- Oil pressure on this piston holds a vacuum pump's inlet valve open. When the pressure goes, a spring shuts the valve.
- Heights are in mm above the cylinder's floor, which stops the piston when open. Shut, it stands 10 higher.
- Cylinder: 25 bore up to height 21, wider above. Oil enters above the piston; the space below is vented.
- Guide: 8 bore, heights 31 to 48. Above it is vacuum with some water vapour, and no oil may pass.
- Valve disc: sits on the stem's end at height 70.8 when shut. A slot in its underside, 6 wide and 3 deep, must stop the piston turning while an M4 screw is tightened from above. The screw reaches 7 into the stem.
- The spring lifts the disc with 28 N shut and 41 N open.
- The valve must open fully at 1.3 bar; pressure can reach 1.7 bar.
- Make 1,000 a year.

Opening has to beat 41 N of spring and 5 N of vacuum on the 8 mm stem. Oil acts on the ring between cylinder and stem: π/4 × (25² − 8²) = 441 mm². At 1.3 bar that gives 57 N, which leaves 11 N for seal friction.

Head and stem are one piece, turned from bar. The head is 10 mm long and stays inside the 25 mm bore, with 1 mm to spare when shut. The stem has 0.05 mm of play in its guide and the head 0.10 mm, so the two bores needn't be exactly in line.

A groove 5.5 mm in diameter takes a 1.5 mm O-ring, squeezed by 17%. It lies 33 to 35 mm up the piston and so stays inside the guide over the whole stroke. This is the stem's weakest section. If the disc sticks at 1.7 bar, it carries 0.17 × 441 / 23.8 = 3.2 N/mm².

Two flats, 5.9 mm apart, fit the disc's slot. They are 3.5 mm long, so the stem's end seats before their shoulders touch. Stainless 303 cuts freely and needs no plating against the water vapour.

The part in CadQuery (millimetres):

```python
"""Valve piston. z = 0 is its underside, which rests on the cylinder's floor when open.

SEAT_Z and PISTON_Z are heights in the whole pump, with the valve shut; the cylinder's floor is at 207 there.
"""

from math import radians, tan
import cadquery as cq

RUN_FIT = 0.05
SEAT_Z = 283
DISC_T = 4
DISC_HUB = 3
FACING_T = 1.5
SQUEEZE = 0.3
STEM_D = 8
STEM_FLATS = 6
PISTON_D = 25
PISTON_T = 10
PISTON_Z = 217
DISC_Z = SEAT_Z + SQUEEZE - FACING_T - DISC_T
STEM_L = DISC_Z - PISTON_Z
POINT = tan(radians(20))  # slope of a drill's point


def turned(profile):
    """A closed (radius, z) profile, revolved."""
    return cq.Workplane("XZ").polyline(profile).close().revolve(360, (0, 0, 0), (0, 1, 0))


def make_ring(bore, outside, length):
    return cq.Workplane("XY").circle(outside / 2).circle(bore / 2).extrude(length)


def groove(root, start, stop):
    return make_ring(root, root + 20, stop - start).translate((0, 0, start))


def tapped_hole(z, d, depth, pitch, thread):
    """A tapped hole, drilled down from z on the axis."""
    core = round(d - pitch + 0.01, 1)
    return turned([
        (0, z),
        (d / 2, z),
        (d / 2, z - thread),
        (core / 2, z - thread),
        (core / 2, z - depth),
        (0, z - depth - core / 2 * POINT),
    ])


PISTON_R, STEM_R = PISTON_D / 2 - RUN_FIT, (STEM_D - RUN_FIT) / 2  # the stem guides; the head has twice its play
STEM_TANG, TANG_L = (STEM_D + 2, STEM_FLATS - 2 * RUN_FIT), DISC_HUB + 0.5
PISTON_OUTSIDE = [(PISTON_R, 0), (PISTON_R, PISTON_T), (STEM_R, PISTON_T), (STEM_R, STEM_L - 1), (STEM_R - 0.3, STEM_L)]
STEM_GROOVE = (5.5, 33, 35)  # a sliding seal, squeezed by 17%
STEM_HOLE = tapped_hole(STEM_L, 4, 13, pitch=0.7, thread=11)  # disc screw

tang_cut = (
    cq.Workplane("XY")
    .workplane(offset=STEM_L)
    .circle(STEM_D)
    .rect(*STEM_TANG)
    .extrude(-TANG_L)
)

piston = (
    turned([(0, 0), *PISTON_OUTSIDE, (0, STEM_L)])
    .cut(groove(*STEM_GROOVE))
    .cut(STEM_HOLE)
    .cut(tang_cut)
)

result = piston
```
